- Lower half of a drone's nose cover; 3,000 a year.
- Datum: centre plane; y forward from the frame's front face; z up from the underside of its deck plate. The frame slopes 11° nose-down.
- Deck: M3 threads at x = ±74, y = 72, z = 0.
- Upper cover: meets it at z = 47, on a plan through (±194, 5), (±184, 44) and (±119, 130).
- Oval air grille, 156 x 36 mm, centred at y = 130, z = 47. Its screws for this half: x = ±95, z = 35.
- Camera, 42 mm wide and 27 mm high, hangs from z = 13 at y = 101 to 132. M3 screws at x = ±12, y = 112; a lead between them.
- A circuit board's tray reaches down to z = -16.7.
- Rain enters through the grille; daily hose-down, sun.

A large, thin, weathered cover at 3,000 a year is an injection moulding in ASA, which stands sunlight. The skin is 2.5 mm, and the walls lean enough to leave the mould.

The joint with the upper cover halves the grille's oval. The opening is then a notch, open at the top, and the mould needs no slide for it. The back is open, so the shell slides on from the front.

The floor's inside lies at z = -19.5, nearly 3 mm under the tray. Two wells rise from it to the deck, so short M3 screws clamp the skin straight against metal. The camera hangs in a recess under a ceiling of its own, with two screw holes and an 8 mm hole for its lead. There are two more recesses beside it.

Water runs to the front because of the slope. Two 5 mm drains sit there, at x = ±34.5, y = 100, between the recesses. The outer recesses cut the floor's two front corners off from these, and nearly 2 mm of water would stay there. So each corner has a 5 mm drain of its own, at x = ±94, y = 100.

CAD program (CadQuery, mm):

```python
"""Nose shell. The origin is the frame's middle and the nose points to -y: the frame's front face lies at y = -340, the deck's underside at z = -33."""

from math import radians, tan
import cadquery as cq

SIDES = (1, -1)
Z = cq.Vector(0, 0, 1)
SHUT_OFF = 3  # the lean of a moulded opening's edge, where steel shuts on steel
CORNER_R = 1.25
BEAM_H = 60
BEAM_END = 340
BEAM_TOP = BEAM_H / 2
PLATE = 3
DECK_Z = -BEAM_TOP - PLATE
WELL = (74, 412)  # screws of the lower shells
SEAM_Z = 14
SKIN = 2.5
NOSE_Y = -470
GRILLE_W, GRILLE_H, GRILLE_SCREW_X, GRILLE_SCREWS_Z = 156, 36, 95, (21, 2)
CAMERA_Y, CAMERA_Z, CAMERA_SCREW_X = -452, -20, 12
CHIN_Z, DRAIN_D, DRAINS_AT = -55, 5, [(34.5, -440), (94, -440)]  # the drains lie at the front of the floor, between the recesses and outboard of them


def boss(d, z0, z1, points):
    """Upright cylinders from z0 to z1."""
    return cq.Workplane("XY", origin=(0, 0, z0)).pushPoints(points).circle(d / 2).extrude(z1 - z0)


def wall(a, b, z, lean):
    """The plane that rises from the plan line a to b at height z, leaning in; the body lies to the left of that line."""
    out = cq.Vector(b[1] - a[1], a[0] - b[0], 0).normalized()
    return cq.Vector(a[0], a[1], z), (out + Z * lean).normalized()


def walls(plan, z, lean):
    """The walls on the right half of a plan, given from front to back, with its front and back."""
    plan = [(0, plan[0][1]), *plan, (0, plan[-1][1])]
    return [wall(a, b, z, lean) for a, b in zip(plan, plan[1:])]


def facet(a, b, c, up=1):
    a, b, c = cq.Vector(a), cq.Vector(b), cq.Vector(c)
    normal = (b - a).cross(c - a).normalized()
    return a, normal if normal.z * up > 0 else normal * -1


def slope(a, b, up=1):
    """A facet through two (y, z)."""
    return facet((0, *a), (1, *a), (0, *b), up)


def shoulder(a, b, up=1):
    """A facet through two (x, z)."""
    return facet((a[0], 0, a[1]), (a[0], 1, a[1]), (b[0], 0, b[1]), up)


def level(z, up=1):
    return Z * z, Z * up


def faceted(planes, inset, radius):
    """The body inside the planes and their mirror images, with rounded edges; inset moves all its faces inward."""
    body = cq.Workplane("XY").box(1400, 1400, 1400)
    for at, normal in planes:
        for side in SIDES if abs(normal.x) > 1e-9 else (1,):
            plane = cq.Plane(origin=(side * at.x, at.y, at.z), normal=(side * normal.x, normal.y, normal.z))
            body = body.cut(cq.Workplane(plane).workplane(offset=-inset).rect(4000, 4000).extrude(3000))
    return body.edges().fillet(radius - inset)


LEAN = 0.03
NOSE_PLAN = [(119, NOSE_Y), (184, -384), (203, -312), (179, -236)]
NOSE_BOTTOM = [*walls(NOSE_PLAN, SEAM_Z, -LEAN), slope((-469, -14), (-446, CHIN_Z), -1), facet((117, -469, -12), (183, -384, 2), (96, -446, CHIN_Z), -1),
               shoulder((198, 0), (114, CHIN_Z), -1), level(CHIN_Z, -1), level(40)]
CHIN_RECESSES = [(0, 24, CAMERA_Z), (66, 21, -30), (-66, 21, -30)]  # middle, half width, ceiling
WELLS_AT = [(s * WELL[0], -WELL[1]) for s in SIDES]


def pockets(inset):
    """The screw wells and chin recesses that reach into the body from below."""
    r, height = 6.5 + inset, DECK_Z - SKIN + inset + 60
    well = (
        cq.Workplane(obj=cq.Solid.makeCone(r, r - height * tan(radians(3)), height))
        .faces(">Z").edges().fillet(CORNER_R + inset)
    )
    right, left = [well.translate((x, y, -60)) for x, y in WELLS_AT]
    tools = right.union(left)
    front, back = -490, -437.5 + inset
    for x, half, z in CHIN_RECESSES:
        outline = cq.Sketch().rect(2 * (half + inset), back - front).vertices().fillet(4 + inset)
        recess = (
            cq.Workplane("XY", origin=(x, (front + back) / 2, -60))
            .placeSketch(outline)
            .extrude(z + inset + 60, taper=2)
            .faces(">Z").edges().fillet(CORNER_R + inset)
        )
        tools = tools.union(recess)
    return tools


def hollow_room():
    """The room inside the skin, with its corners rounded where the pockets enter it."""
    body, tools = faceted(NOSE_BOTTOM, SKIN, 4), pockets(SKIN)
    surfaces = [cq.Compound.makeCompound(shape.shells().vals()) for shape in (body, tools)]

    def at_mouth(edge):
        middle = cq.Vertex.makeVertex(*edge.positionAt(0.5).toTuple())
        return all(middle.distance(surface) < 1e-3 for surface in surfaces)

    return body.cut(tools).edges().filter(at_mouth).fillet(CORNER_R)


part = faceted(NOSE_BOTTOM, 0, 4).cut(pockets(0)).cut(hollow_room())
part = part.cut(cq.Workplane("XY", origin=(0, -350, SEAM_Z)).rect(600, 600).extrude(100))

# A lower shell ends open at the end member.
mouth_y = -BEAM_END - 5.5
shell_mouth = (
    cq.Workplane("YZ")
    .polyline([(mouth_y, 45), (mouth_y + 115 * tan(radians(SHUT_OFF)), -70), (-200, -70), (-200, 45)])
    .close()
    .extrude(260, both=True)
)
part = part.cut(shell_mouth).cut(boss(3.4, DECK_Z - 4, DECK_Z + 1, WELLS_AT))

grille_opening = (
    cq.Workplane("XZ", origin=(0, NOSE_Y + 3.3, SEAM_Z))
    .slot2D(GRILLE_W + 0.6, GRILLE_H + 0.6)
    .extrude(40)
)
part = part.cut(grille_opening)

part = part.cut(boss(3.4, CAMERA_Z - 1, CAMERA_Z + 4, [(s * CAMERA_SCREW_X, CAMERA_Y) for s in SIDES]))
part = part.cut(boss(8, CAMERA_Z - 1, CAMERA_Z + 4, [(0, CAMERA_Y)]))
part = part.cut(boss(DRAIN_D, CHIN_Z - 1, CHIN_Z + SKIN + 1, [(s * x, y) for s in SIDES for x, y in DRAINS_AT]))

cover_holes = (
    cq.Workplane("XZ", origin=(0, NOSE_Y - 1, GRILLE_SCREWS_Z[1]))
    .pushPoints([(s * GRILLE_SCREW_X, 0) for s in SIDES])
    .circle(3.4 / 2)
    .extrude(-(SKIN + 2))
)
result = part.cut(cover_holes)
```
